The punching arm of a water-driven toy needs a small cylinder that pivots at its closed end, with its water in plain view. Measure from where the pivot axis crosses the cylinder's axis. The bracket's bearing lies on one side only, from 4.7 to 8.9 mm out, with a 3.55 mm bore; a press-on cap with a 2.4 mm socket, 3 mm deep, goes on beyond it. A lip-sealed piston for a 6.8 mm bore, 7.5 mm long, strokes 10.4 mm. The mouth is 26.6 mm along, where a split collar grips a 10.1 mm flange 1.2 mm thick and takes two 3.4 mm wide keys in its windows. A soft tube, 3.2 by 2.2 mm, leaves straight out behind the pivot, held by a push-on clip 2.8 mm thick, whose middle is 5.6 mm behind the pivot's axis. Pressure reaches 7 bar in a hard squeeze. Quantity: 120,000 a year.

A one-sided pivot makes bending at the trunnion the governing load. At 7 bar the water pushes with 0.7 × 36.3 = 25 N, 4.7 mm from the bearing's edge, and the trunnion is about 3.5 mm thick there: 25 × 4.7 / 4.1 = 29 MPa, roughly half of what polycarbonate takes. That material also keeps the water visible. The trunnion grows from a 7 mm cross drum and ends in a ribbed peg for the cap. The corner where it leaves the drum has a 0.4 mm radius, because polycarbonate is sensitive to notches: in a sharp corner, with the 0.1 mm radius that a tool leaves, the 28 MPa of bending there would peak at about 2.5 × 28 = 70 MPa, over the 60 or so that the material takes. The 0.4 mm radius lowers the peak to about 1.7 × 28 = 48 MPa and runs out within the 0.3 mm lead-in of the bearing.

The bore's floor is 4.4 mm ahead of the pivot. A 1.1 mm waterway runs from it straight through the drum to the nozzle behind, so the tube stays in line with the cylinder. The barrel is 8.9 mm outside, with 0.95 mm of wall at its thinnest beside the bore and 2.6 MPa of hoop stress.

It is injection moulded lying in the parting face, with one slide for the bore and one for the waterway, and gated at the floor, clear of the collar's seat.

The part in FreeCAD (millimetres):

```python
"""Arm barrel."""

import math
import FreeCAD as App
import Part
from FreeCAD import Vector

DRAFT = 1
BORE_DRAFT = 0.5
TIGHT, RIB, CORE_PLAY = 0.095, 0.4, 0.16  # a peg's crush ribs over its socket, their width, and the socket over the peg's core
LEAD = 0.3  # lead-in on pegs, sockets and bores
WALL = 1.3
SMALL_PEG = 2.4
SMALL_CAP = 3
RAM_X = 5.6
TRUNNION_D = 3.4
TRUNNION_FILLET = 0.4  # where it leaves the drum: polycarbonate would break from a sharp corner, and the bearing's lead-in has room for this one
TRUNNION_IN, TRUNNION_OUT = -3.3, 0.9  # ends of the bearing in the bracket's own measure, which has the cylinder's axis at RAM_X; long enough to keep the barrel from skewing
TRUNNION_CAP_X = TRUNNION_IN - 0.1
ARM_BORE, ARM_OD, ARM_LENGTH = 6.8, 8.9, 26.6
FLANGE = 1.2
FLANGE_STEP = 0.6
COLLAR_KEY = 3.4
TUBE_BORE = 2.2
BARB, BARB_D, SEAT_D, RING_D, GROOVE_D = 4.6, 3.3, 3, 3.6, 3.1  # a nozzle for the 3.2 x 2.2 tube: its tip enters the bore, its barb stretches it by half
WATERWAY_D = 1.1
AXES = {"X": Vector(1, 0, 0), "Z": Vector(0, 0, 1)}


def turned(a, way, profile):
    """A revolve about the line from a along way; profile: (diameter, distance from a)."""
    across = Vector(way.z, way.x, way.y)
    corners = [(0, profile[0][1]), *profile, (0, profile[-1][1])]
    points = [a + way * s + across * (d / 2) for d, s in corners]
    return Part.Face(Part.makePolygon(points + points[:1])).revolve(a, way, 360)


def round_of(axis, profile):
    """A revolve along an axis; profile: (diameter, level)."""
    return turned(Vector(0, 0, 0), AXES[axis], profile)


def taper(length, draft):
    return 2 * abs(length) * math.tan(math.radians(draft))


def boss(axis, d, start, end, widest=None, edge=0.4):
    """A drafted drum; its ends are chamfered, except one that is its widest level."""
    low, high = sorted((start, end))
    mid = start if widest is None else widest
    profile = [(d, mid)]
    if low < mid:
        small = d - taper(mid - low, DRAFT)
        profile = [(small - 2 * edge, low), (small, low + edge)] + profile
    if high > mid:
        small = d - taper(high - mid, DRAFT)
        profile += [(small, high - edge), (small - 2 * edge, high)]
    return round_of(axis, profile)


def peg(d, root, tip, draft=BORE_DRAFT):
    """A round core with four raised ribs, which crush in a socket of d, so that the boss round it is hardly stretched."""
    way = math.copysign(LEAD, tip - root)
    small = d - taper(tip - way - root, draft)
    crests = round_of("X", [(d + TIGHT, root), (small + TIGHT, tip - way), (small + TIGHT - 2 * LEAD, tip)])
    core = round_of("X", [(d - CORE_PLAY + taper(way, draft), root - way), (small - CORE_PLAY - taper(2 * way, draft), tip + way)])
    low, high = sorted((root - way, tip + way))
    ribs = [Part.makeBox(high - low, 2 * a, 2 * b, Vector(low, -a, -b)) for a, b in ((d, RIB / 2), (RIB / 2, d))]
    return core.fuse(ribs).common(crests)


def axle(d, root, tip, peg_d, seat):
    """A drafted axle, d at its tip, and beyond it the peg for what holds it."""
    body = round_of("X", [(d + taper(tip - root, BORE_DRAFT), root), (d, tip)])
    return body.fuse(peg(peg_d, tip, tip + math.copysign(seat, tip - root)))


def barrel_tube(outside, length, start=0):
    """With a flange at its mouth, and on that two keys for the windows of the collar."""
    tube = round_of("Z", [(4, start - 0.2), (outside - 1, start), (outside, start + 0.5), (outside, length - FLANGE), (outside + 2 * FLANGE_STEP, length - FLANGE), (outside + 2 * FLANGE_STEP, length)])
    reach = outside / 2 + 1.4
    return tube.fuse(Part.makeBox(2 * reach, COLLAR_KEY, FLANGE, Vector(-reach, -COLLAR_KEY / 2, length - FLANGE)))


def barrel_bore(d, length, floor=WALL):
    half = taper(length - floor, BORE_DRAFT) / 2
    return round_of("Z", [(d - half, floor), (d + half, length - 0.5), (d + half + 0.7, length)])


def nozzle(root, way, neck):
    """The clip's middle is at neck: a groove for its inner cheek, a ring that the tube ends on, the tube's seat under its outer cheek, and the barb, which tapers to less than the tube's bore."""
    profile = [(4.2, -neck), (4.2, -1.5), (GROOVE_D, -1.5), (GROOVE_D, -0.3), (RING_D, -0.3), (RING_D, 0.1), (SEAT_D, 0.3), (SEAT_D, 2), (BARB_D, 2.2), (BARB_D, 3.4), (TUBE_BORE - 0.1, BARB)]
    return turned(root, way, [(d, neck + s) for d, s in profile])


def web_section(x):
    """The web's outline at a level on X, drafted away from its middle."""
    inset = abs(x) * math.tan(math.radians(DRAFT))
    slope = (4.6 - 3.2) / 5
    side = inset * math.hypot(1, slope)
    low = 3.2 + slope * inset - side
    high = 4.6 - slope * inset - side
    points = [Vector(x, -low, inset), Vector(x, low, inset), Vector(x, high, 5 - inset), Vector(x, -high, 5 - inset)]
    return Part.makePolygon(points + points[:1])


ARM_NECK = 5.6


def waterway(root, way):
    return Part.makeCylinder(WATERWAY_D / 2, 20, root, way)


ARM_FLOOR = 4.4  # of the arm's barrel, from its trunnion
DRUM_END = TRUNNION_OUT + 0.2 - RAM_X

barrel = barrel_tube(ARM_OD, ARM_LENGTH, ARM_FLOOR - WALL).fuse([
    boss("X", 7, DRUM_END, 5.9, 0),
    nozzle(Vector(0, 0, -2), Vector(0, 0, -1), ARM_NECK - 2),
]).removeSplitter()
web = Part.makeLoft([web_section(x) for x in (-0.6, 0, 0.6)], True, True)
barrel = barrel.fuse([
    axle(TRUNNION_D, -4, TRUNNION_CAP_X - RAM_X, SMALL_PEG, SMALL_CAP - 0.1),
    web,
]).removeSplitter()

trunnion_root = [
    e for e in barrel.Edges
    if not e.Degenerated
    and isinstance(e.Curve, Part.Circle)
    and abs(e.Curve.Center.x - DRUM_END) < 0.01
    and e.Curve.Radius < TRUNNION_D / 2 + 0.1
]
barrel = barrel.makeFillet(TRUNNION_FILLET, trunnion_root)

barrel = barrel.cut([
    barrel_bore(ARM_BORE, ARM_LENGTH, ARM_FLOOR),
    waterway(Vector(0, 0, ARM_FLOOR), Vector(0, 0, -1)),
    boss("X", 4.4, 6.2, 1.9),
]).removeSplitter()

result = barrel
Part.show(result)
```
